At the driven end of a 60 mm wide belt profile, this part carries a pulley 51 mm across its flanges, with a hub 34 mm long, on a 15 mm shaft that lies across the profile, 32.5 mm beyond its end. Two 15 x 28 x 7 mm bearings, their outer faces 48 mm apart, take the shaft and 460 N of belt pull, each behind a 50 mm cap with three M4 screws on a 39 mm circle. From the shaft's axis, the profile's end has M5 threads 18 mm below, 45 mm apart, and 3 mm dowels standing out 5 mm, 17 mm above, 53.5 mm apart; two buffers with M4 studs 8 mm long, 29 mm above and 35 mm apart, face the travelling saddle. 240 are needed a year.

Two bearings must share one axis, so I mill the part from a solid block of 6061-T6, 70 x 60 x 66 mm, and bore 28 mm straight through in one set-up.

A pocket from the profile's end, 35 wide, 56 high and 62 deep, clears the pulley by 2.5 mm above and below and leaves cheeks of 12.5 mm for the bearings. Its corners have 8.5 mm radii, so a 16 mm cutter can reach the floor and about 2 mm of metal stays round the buffer threads.

Two M5 screws run the whole length, with their heads sunk in the outer end. That is why each cap has three screws, the first at the top: four at 45 degrees would cut into the long holes. The dowel holes are 3.1 mm, so the housing slides on easily. Black anodising finishes it.

The part in CadQuery (millimetres):

```python
"""Y drive housing."""

import math
import cadquery as cq

BOTH = (-1, 1)
PITCH = {3: 0.5, 4: 0.7, 5: 0.8, 6: 1, 8: 1.25, 16: 2}
CLEAR = {3: 3.4, 4: 4.5, 5: 5.5, 6: 6.6}
CAP_HEAD = {3: 5.5, 4: 7, 5: 8.5, 6: 10}
LEAD_IN = 0.5
PROFILE_W = 60
END_SCREW = (22.5, -18)
END_DOWEL = (26.75, 17)
AXIS_IN, HOUSING_L, HOUSING_BOTTOM, HOUSING_TOP = 32.5, 70, -32, 34
POCKET_W, POCKET_H, POCKET_DEEP, POCKET_R = 35, 56, 62, 8.5
BEARING_D = 28
CAP_CIRCLE = 39
BUFFER_STUD = 8
END_BUFFER = (17.5, 29)


def bolt_circle(d, count=4, first=45):
    return [(d / 2 * math.cos(a), d / 2 * math.sin(a)) for a in (math.radians(first + 360 * k / count) for k in range(count))]


def holes(body, face, points, d, depth, way=1):
    """Blind holes, along the normal of the face's workplane or (way=-1) against it."""
    return body.copyWorkplane(face).pushPoints(points).circle(d / 2).cutBlind(way * depth)


def taps(body, face, points, m, depth, way=1):
    """Blind threads, drilled three pitches deeper."""
    pitch = PITCH[m]
    body = holes(body, face, points, m, depth, way)
    return holes(body, face, points, m - pitch, depth + 3 * pitch, way)


CAP_SCREWS = bolt_circle(CAP_CIRCLE, 3, 90)


def pulley_housing():
    """The pulley turns about y; the profile lies toward -x."""
    end = HOUSING_L - AXIS_IN
    body = (
        cq.Workplane("YZ", origin=(-AXIS_IN, 0, (HOUSING_TOP + HOUSING_BOTTOM) / 2))
        .rect(PROFILE_W, HOUSING_TOP - HOUSING_BOTTOM)
        .extrude(HOUSING_L)
        .edges("|X")
        .fillet(1.5)
    )
    pocket = (
        cq.Workplane("YZ", origin=(-AXIS_IN, 0, 0))
        .rect(POCKET_W, POCKET_H)
        .extrude(POCKET_DEEP)
        .edges("|X")
        .fillet(POCKET_R)
    )
    body = (
        body.cut(pocket)
        .copyWorkplane(cq.Workplane("YZ", origin=(end, 0, 0)))
        .pushPoints([(s * END_SCREW[0], END_SCREW[1]) for s in BOTH])
        .cboreHole(CLEAR[5], CAP_HEAD[5] + 0.5, 6)
    )
    profile_end = cq.Workplane("YZ", origin=(-AXIS_IN, 0, 0))
    return holes(body, profile_end, [(s * END_DOWEL[0], END_DOWEL[1]) for s in BOTH], 3.1, 6)


def buffer_taps(body):
    profile_end = cq.Workplane("YZ", origin=(-AXIS_IN, 0, 0))
    return taps(body, profile_end, [(s * END_BUFFER[0], END_BUFFER[1]) for s in BOTH], 4, BUFFER_STUD + 1)


def bearing_seat(body):
    """Bored through along y, with a lead-in at both mouths."""
    return (
        body.copyWorkplane(cq.Workplane("XZ"))
        .circle(BEARING_D / 2)
        .cutThruAll()
        .faces("<Y or >Y")
        .edges("%CIRCLE")
        .chamfer(LEAD_IN)
    )


part = pulley_housing()
part = buffer_taps(part)
part = bearing_seat(part)
for s in BOTH:
    side = cq.Workplane("XZ", origin=(0, s * PROFILE_W / 2, 0))
    part = taps(part, side, CAP_SCREWS, 4, 7, way=s)

result = part
```
